Please design the last gear of a micro servo, which also carries the horn. Heights are from its underside.

An 8-tooth nylon pinion, module 0.35, shifted +0.3, drives it at 6.0 mm centres over heights 0 to 4.1. Other gears pass 0.2 mm beneath. A 1.3 mm brass sensor shaft comes up the axis to 4.2, with a flat 0.3 mm deep over its last 2.2 mm; it must follow without play. A fixed 5.0 mm bearing surrounds the axis from 4.3 to 6.3. Fixed stops lie between radii 3.4 and 4.9, from 4.3 up to a roof at 5.3. They face a 222° gap, centred on the side away from the pinion, and must allow ±95° of turn.

Horns have the 21-tooth, 4.8 mm spline, 2.5 mm deep, and a 2 mm screw that reaches 3.1 mm into the gear. They are pushed on by hand.

Torque is 0.052 N·m working and 0.157 N·m stalled for 2 s, in damp air. Quantity: 500,000 yearly.

Acetal runs well on a nylon pinion and holds its size in damp air, which the bearing and spline both need. One moulding combines wheel, journal, spline and stop lug.

The wheel has 26 teeth over the full 4.1 mm. At stall the tooth force is 34 N and bending about 67 MPa, near yield, so the 2 s limit matters.

The lug spans 32°, so the 222° gap gives ±95°. It stands on top of the wheel, on teeth that never reach the pinion.

The 4.9 mm journal leaves 0.1 mm of play. Above it stand 3.4 mm of spline with a rounded end, and a 1.7 mm pilot for the screw.

The D-bore is 1.27 mm, held so that it is always 0.01 to 0.075 mm tight. About 1.2 mm of solid plastic between bore and pilot takes the push of fitting a horn.

A ring recess below leaves hub and rim about 1 mm thick. The gates sit on a step sunk 0.3 mm, clear of the gears beneath.

CAD program (FreeCAD, mm):

```python
"""Output gear."""

import math
import FreeCAD as App
import Part
from FreeCAD import Vector

BOTTOM_H, MIDDLE_H = 5.4, 10.5
DECK_Z = BOTTOM_H + MIDDLE_H  # the servo case's upper seam, above the case's floor
DRAFT = 0.6
INNER_R = 0.4
LEAD_IN = 0.3
STEEP_LEAD_IN = 0.15  # across, over the same length, where a thrust face or a thin wall leaves no more
GAP, END_PLAY = 0.1, 0.2  # between faces that must not touch
PUSH_FIT = 0.03  # interference on the diameter
TURRET_H = 11.0
COLLAR_R = 3.4  # the output's bearing, all round
PIN_SEAT_H = 0.2
OUTPUT_WHEEL = (26, 0.35, -0.15, 9.62, 8.1)  # count, module, shift, tip_d, root_d
PRESSURE_ANGLE = 20
ROOT_ROUND = 0.3  # in modules
BACKLASH = 0.036  # half of it off each tooth
GATE_POCKET_H = 0.3
GEAR_1_FACE, GEAR_2_FACE, GEAR_3_FACE, OUTPUT_FACE = 0.9, 1.0, 2.0, 4.1  # widths of the wheels' teeth, from the lowest gear up
GEAR_1_Z = DECK_Z + PIN_SEAT_H
GEAR_2_Z = GEAR_1_Z + GEAR_1_FACE + END_PLAY
GEAR_3_Z = GEAR_2_Z + GEAR_2_FACE + END_PLAY
OUTPUT_Z = GEAR_3_Z + GEAR_3_FACE + END_PLAY
OUTPUT_H = 9.7
JOURNAL_D, JOURNAL_H = 4.9, DECK_Z + TURRET_H - OUTPUT_Z
SPLINE_TEETH, SPLINE_D, SPLINE_ROOT_D, SPLINE_END_R = 21, 4.8, 4.5, 0.6  # the 21-tooth 4.8 mm micro servo spline
HORN_PILOT_D, HORN_PILOT_L = 1.7, 4.3  # for the 2 mm horn screw
HUB_D, RECESS_D, RECESS_H = 3.2, 6.0, 2.6
GATE_STEP_D = 7.7  # a sunk step round the recess takes the gates
LUG_R, LUG_H, LUG_ANGLE = 4.75, 1.05, 32  # on top of the wheel, where a straight-pull cover can carry the stops
POT_SHAFT_D, POT_COLLAR_D = 1.3, 2.0
POT_FLAT_DEPTH, POT_FLAT_L, POT_TIP_Z = 0.3, 2.2, 24.8


def polar(radius, degrees):
    return Vector(radius * math.cos(math.radians(degrees)), radius * math.sin(math.radians(degrees)), 0)


def at(z):
    return Vector(0, 0, z)


def gear_outline(count, module, shift, tip_d, root_d):
    """Involute spur teeth with round roots, the first centred on +x."""
    alpha = math.radians(PRESSURE_ANGLE)
    base_r, root_r, tip_r = module * count / 2 * math.cos(alpha), root_d / 2, tip_d / 2
    half_at_base = (math.pi / 2 + 2 * shift * math.tan(alpha) - BACKLASH / 2 / module) / count + math.tan(alpha) - alpha
    first, last = (math.sqrt((r / base_r) ** 2 - 1) for r in (max(base_r, root_r + ROOT_ROUND * module), tip_r))
    rolls = [math.sqrt(first**2 + (last**2 - first**2) * (k / 5) ** 1.5) for k in range(6)]
    flank = [(base_r * math.hypot(1, t), math.degrees(half_at_base - t + math.atan(t))) for t in rolls]
    step, (foot_r, foot) = 360 / count, flank[0]
    edges = []
    for k in range(count):
        mid = k * step
        rising, falling = Part.BSplineCurve(), Part.BSplineCurve()
        rising.interpolate([polar(r, mid - half) for r, half in flank])
        falling.interpolate([polar(r, mid + half) for r, half in reversed(flank)])
        tip = Part.Arc(*(polar(tip_r, mid + side * flank[-1][1]) for side in (-1, 0, 1)))
        root = Part.Arc(polar(foot_r, mid + foot), polar(root_r, mid + step / 2), polar(foot_r, mid + step - foot))
        edges += [curve.toShape() for curve in (rising, tip, falling, root)]
    return Part.Face(Part.Wire(edges))


def spline_outline():
    """Serrations with round crests and roots."""
    half_step, mean_r = 180 / SPLINE_TEETH, (SPLINE_D + SPLINE_ROOT_D) / 4
    edges = []
    for k, d in enumerate((SPLINE_D, SPLINE_ROOT_D) * SPLINE_TEETH):
        arc = Part.Arc(polar(mean_r, (k - 0.5) * half_step), polar(d / 2, k * half_step), polar(mean_r, (k + 0.5) * half_step))
        edges.append(arc.toShape())
    return Part.Face(Part.Wire(edges))


def sector(radius, angle, height):
    """A sector about the origin, centred on +x."""
    solid = Part.makeCylinder(radius, height, at(0), Vector(0, 0, 1), angle)
    return solid.rotated(at(0), Vector(0, 0, 1), -angle / 2)


def flatted(d, height):
    """A round section with the flat of the potentiometer shaft."""
    corner = Vector(-POT_COLLAR_D / 2, POT_FLAT_DEPTH - POT_SHAFT_D / 2, 0)
    return Part.makeCylinder(d / 2, height).common(Part.makeBox(POT_COLLAR_D, POT_COLLAR_D, height, corner))


bore_d, bore_l = POT_SHAFT_D - PUSH_FIT, POT_TIP_Z - OUTPUT_Z
flat_from = bore_l - POT_FLAT_L + END_PLAY

# Spline with a rounded end, on the journal, whose lead-in runs out between the serrations
spline = Part.makeCylinder(JOURNAL_D / 2, OUTPUT_H - JOURNAL_H, at(JOURNAL_H))
spline = spline.makeFillet(SPLINE_END_R, [e for e in spline.Edges if e.CenterOfMass.z > OUTPUT_H - 0.01])
spline = spline.common(spline_outline().extrude(at(OUTPUT_H)))
journal = Part.makeCylinder(JOURNAL_D / 2, JOURNAL_H)
lead_in = Part.makeCone(JOURNAL_D / 2, JOURNAL_D / 2 - LEAD_IN, LEAD_IN, at(JOURNAL_H))

# Wheel, and the stop lug, which stands on teeth that never come into mesh
wheel = gear_outline(*OUTPUT_WHEEL).extrude(at(OUTPUT_FACE))
lug = sector(LUG_R, LUG_ANGLE, OUTPUT_FACE + LUG_H)
lug = lug.cut(Part.makeCylinder(COLLAR_R + GAP, OUTPUT_FACE + LUG_H))
gear = journal.multiFuse([spline, lead_in, wheel, lug]).removeSplitter()

slope = RECESS_H * math.tan(math.radians(2 * DRAFT))
recess = Part.makeCone(RECESS_D / 2, RECESS_D / 2 - slope, RECESS_H - GATE_POCKET_H, at(GATE_POCKET_H))
recess = recess.fuse(Part.makeCylinder(GATE_STEP_D / 2, GATE_POCKET_H))
recess = recess.cut(Part.makeCone(HUB_D / 2, HUB_D / 2 + slope, RECESS_H))
recess = recess.makeFillet(INNER_R, [e for e in recess.Edges if e.CenterOfMass.z > RECESS_H - 0.01])
gear = gear.cut(recess)

# D-bore: it grips the potentiometer shaft all round, and its floor takes the push of fitting a horn
gear = gear.cut(Part.makeCylinder(bore_d / 2, flat_from))
gear = gear.cut(flatted(bore_d, bore_l - flat_from).translated(at(flat_from)))
gear = gear.cut(Part.makeCone(bore_d / 2 + STEEP_LEAD_IN, bore_d / 2, LEAD_IN))

gear = gear.cut(Part.makeCylinder(HORN_PILOT_D / 2, HORN_PILOT_L, at(OUTPUT_H - HORN_PILOT_L)))
gear = gear.cut(Part.makeCone(HORN_PILOT_D / 2, HORN_PILOT_D / 2 + LEAD_IN, LEAD_IN, at(OUTPUT_H - LEAD_IN)))

result = gear.removeSplitter()
Part.show(result)
```
